Where the removable front skin of a robot meets its fixed side skin, both 1.5 mm aluminium, something behind the joint must bridge the 1 mm gap and take the front skin's two M4 screws on each side. Measured square to the front panel, the front skin ends at 82 mm and the side skin begins at 83; the seam is 378 mm long with both ends slanting by 24°, the screws lie at 69 mm, each 15 mm from an end, and a 20 mm wide support for the deck attaches beside the upper end, its middle at 71 mm. It carries a quarter of a 200 N knock at each screw, stands in rain, and is needed 200 times a year.

A flat strip behind both skins is enough. I cut it by laser from 1.5 mm 5052, the skins' own gauge, so that it welds evenly to the side skin.

It runs from 58 to 102 mm below the panel. That laps the front skin by 24 mm, which gives the screws a full seat, and the side skin by 19 mm for the weld. The lap also covers the gap, all but the last 5 mm at each end, so elsewhere rain has no straight way in.

Two M4 clinch nuts sit at the screws' places, since nobody can hold a nut there once the body is closed. At 50 N a screw, their load is small.

The ends slant like the seam but stop 5 mm short of it, so the strip doesn't show. Beside the upper nut there is still flat metal for the deck's support. Corners are R3. The flat blank turns over to serve the other side.

CAD program (CadQuery, mm):

```python
"""Seam strip. y = 0 is the front panel's outer face, with depths below it as -y; x runs along the seam, toward its upper end."""

import math
import cadquery as cq


def tan(angle):
    return math.tan(math.radians(angle))


CLINCH = {4: (5.4, 7.9), 5: (6.4, 8.7)}  # shank, body
SHELL_T = 1.5
PANEL_SLOPE = 46
PANEL_L = 378
DECK_FALL = 20
RAKE = tan(90 - PANEL_SLOPE - DECK_FALL)  # the seam's ends run parallel to the deck
COWL_SCREW_DEPTH, COWL_SCREW_END = 69, 15
COWL_SCREWS = [(RAKE * COWL_SCREW_DEPTH - v, -COWL_SCREW_DEPTH) for v in (COWL_SCREW_END, PANEL_L - COWL_SCREW_END)]
SEAM_STRIP = (58, 102, 5)  # from and to, below the panel, and set-back at the ends


def make_seam_strip():  # backs the seam and takes the front skin's screws
    near, far, end = SEAM_STRIP
    return (
        cq.Workplane("XY")
        .polyline([
            (RAKE * near - end, -near),
            (RAKE * near - PANEL_L + end, -near),
            (RAKE * far - PANEL_L + end, -far),
            (RAKE * far - end, -far),
        ])
        .close()
        .extrude(SHELL_T)
        .edges("|Z")
        .fillet(3)
        .faces(">Z")
        .workplane(origin=(0, 0, 0))
        .pushPoints(COWL_SCREWS)
        .hole(CLINCH[4][0])
    )


result = make_seam_strip()
```
